- Two of these, one on a gear motor and one on the hip shaft, move a robot's foot in and out. The shafts turn at equal speed in opposite directions, 36 mm apart.
- Torque: 2 N m rated and 4 N m at the motor's current limit, either way, at up to 10 rpm.
- Each sits on a steel hub with a knurled seat, 10.06 mm over the knurl and 8 mm long, ending at an 11 mm shoulder.
- Datum is the frame plate's outer face: the seat starts 2.5 mm from it, and screw heads on the plate rise 1.65 mm.
- The gears run open, without grease, in a dry laboratory.
- Yearly need: 12.

Running open and dry at 10 rpm points to plastic. Glass-filled nylon is the strong choice, and for twelve pieces I turn blanks and hob them; a mould would never pay.

Equal speed at 36 mm centres gives a pitch diameter of 36 mm. Module 1 with 36 teeth keeps the teeth thick, and a 25° pressure angle widens their roots. The face uses the full 8 mm of the seat. At 2 N m the teeth carry 2 / 0.018 = 111 N, and 111 / (8 × 1 × 0.45) = 31 MPa. The current limit doubles that to 62 MPa. I expect breakage near 110 MPa, to be tested.

The bore is a plain 10 mm for the knurl to bite into, with a lead-in on the face where the hub enters. One face has six recesses, 1.5 mm deep, between ribs.

The model, in CadQuery:

```python
"""Reach gear. z = 0 is the face toward the frame plate, 2.5 mm from it; the hub enters at z = 8."""

import math
import cadquery as cq

EDGE = 0.3
BACKLASH = 0.08
REACH_MODULE = 1
REACH_TEETH = 36
REACH_PRESSURE = 25
GEAR_FACE = 8
GEAR_BORE = 10
RIBS, RIB_W, WEB_R, WEB_DEPTH, WEB_CORNER = 6, 1.6, (7.5, 14), 1.5, 1.6


def polar(r, angle):
    return r * math.cos(math.radians(angle)), r * math.sin(math.radians(angle))


def gear_face(module, teeth, pressure=20):
    """Involute teeth, the first on +x."""
    pitch = module * teeth / 2
    base, root, tip = pitch * math.cos(math.radians(pressure)), pitch - 1.25 * module, pitch + module
    involute = lambda r: math.tan(math.acos(base / r)) - math.acos(base / r)
    half = lambda r: math.degrees((math.pi * module - 2 * BACKLASH) / (4 * pitch) + involute(pitch) - involute(max(r, base)))
    step = 360 / teeth
    face = cq.Workplane("XY").moveTo(*polar(root, -half(root)))
    for i in range(teeth):
        a = i * step
        face = (
            face.threePointArc(polar(pitch, a - half(pitch)), polar(tip, a - half(tip)))
            .threePointArc(polar(tip, a), polar(tip, a + half(tip)))
            .threePointArc(polar(pitch, a + half(pitch)), polar(root, a + half(root)))
            .threePointArc(polar(root, a + step / 2), polar(root, a + step - half(root)))
        )
    return face.close()


def gear_web():
    """One of the recesses between the ribs of a reach gear."""
    inner, outer = WEB_R
    half = lambda r: 180 / RIBS - math.degrees(math.asin(RIB_W / 2 / r))
    return (
        cq.Workplane("XY", origin=(0, 0, GEAR_FACE - WEB_DEPTH))
        .moveTo(*polar(inner, -half(inner)))
        .lineTo(*polar(outer, -half(outer)))
        .threePointArc((outer, 0), polar(outer, half(outer)))
        .lineTo(*polar(inner, half(inner)))
        .threePointArc((inner, 0), polar(inner, -half(inner)))
        .close()
        .extrude(WEB_DEPTH)
        .edges("|Z")
        .fillet(WEB_CORNER)
    )


part = (
    gear_face(REACH_MODULE, REACH_TEETH, REACH_PRESSURE)
    .extrude(GEAR_FACE)
    .faces(">Z")
    .workplane(origin=(0, 0, GEAR_FACE))
    .hole(GEAR_BORE)
    .faces(">Z")
    .edges(cq.selectors.NearestToPointSelector((0, 0, GEAR_FACE)))
    .chamfer(EDGE)
)
web = gear_web()
for i in range(RIBS):
    part = part.cut(web.rotate((0, 0, 0), (0, 0, 1), i * 360 / RIBS))

result = part
```
